Wanted: the axle on which a mower's front roller turns in its fork.
- Fork: two plastic cheeks with 8.1 mm holes in line. Their outer faces are 53.7 mm apart at the holes.
- Roller: plastic, 45.6 mm long, between the cheeks. It runs directly on the axle on two bearing lands, 8.3 mm in bore and 9 mm long, one at each end.
- Load: 104 N in the worst case, when the whole mower comes down on one roller.
- The axle must not wander out sideways, and has to come out with hand tools when a roller is worn.
- Wet grass, grit and washing.
- 60,000 a year.

The load is small. Half of 104 N acts about 7 mm from the middle of each cheek, so bending is 0.36 N m and the stress in an 8 mm pin about 7 MPa. The diameter follows the holes, and plain low-carbon steel is strong enough.

That steel heads well, and at 60,000 a year cold heading makes the pin and its 13 x 2.5 mm head in one go with hardly any waste. The head stops against one cheek. At the other end a groove 7 mm in diameter, turned or rolled in after heading, takes a standard snap-on clip, which a dealer can pull off.

The groove starts 54.0 mm under the head, 0.3 more than the fork is wide, so the clip goes on without squeezing the cheeks. The pin runs on 3.4 mm from the start of the groove, with a chamfer to find the holes. The groove lies outside the fork, where there is no bending. Zinc plating would keep rust off the head and the ends, but not off the running surface: it is a few thousandths of a millimetre thick, and grit under the roller's lands wears it through. The bare steel then rusts and roughens the roller's bores. So in zinc-plated steel the axle doesn't stand up to wet grass and grit; before it is made, the material must change to stainless steel 304, unplated, which can be headed to the same sizes.

CAD program (CadQuery, mm):

```python
"""Caster axle."""

from math import radians, tan
import cadquery as cq


def turned(profile):
    """The (r, z) profile revolved about z."""
    return cq.Workplane("XZ").polyline(profile).close().revolve(360, (0, 0, 0), (0, 1, 0))


ROLLER_D = 90
STEM_D, CROWN_Z, FORK_IN, FORK_WALL = 8, 96, 23, 4.3
FORK_OUT = FORK_IN + FORK_WALL - (CROWN_Z - ROLLER_D / 2) * tan(radians(0.5))
CLIP_D = 7
GROOVE_T = 0.95
PIN_END = 3.4


def grooved_pin(d, head_d, head_h, groove_z):
    r = d / 2
    pin = turned([
        (0, -head_h),
        (head_d / 2, -head_h),
        (head_d / 2, 0),
        (r, 0),
        (r, groove_z),
        (CLIP_D / 2, groove_z),
        (CLIP_D / 2, groove_z + GROOVE_T),
        (r, groove_z + GROOVE_T),
        (r, groove_z + PIN_END - 0.5),
        (r - 0.5, groove_z + PIN_END),
        (0, groove_z + PIN_END),
    ])
    return pin.faces("<Z").edges().fillet(0.4)


AXLE_GROOVE = round(2 * FORK_OUT + 0.3, 1)
PIN_HEAD = (13, 2.5)

result = grooved_pin(STEM_D, *PIN_HEAD, AXLE_GROOVE)
```
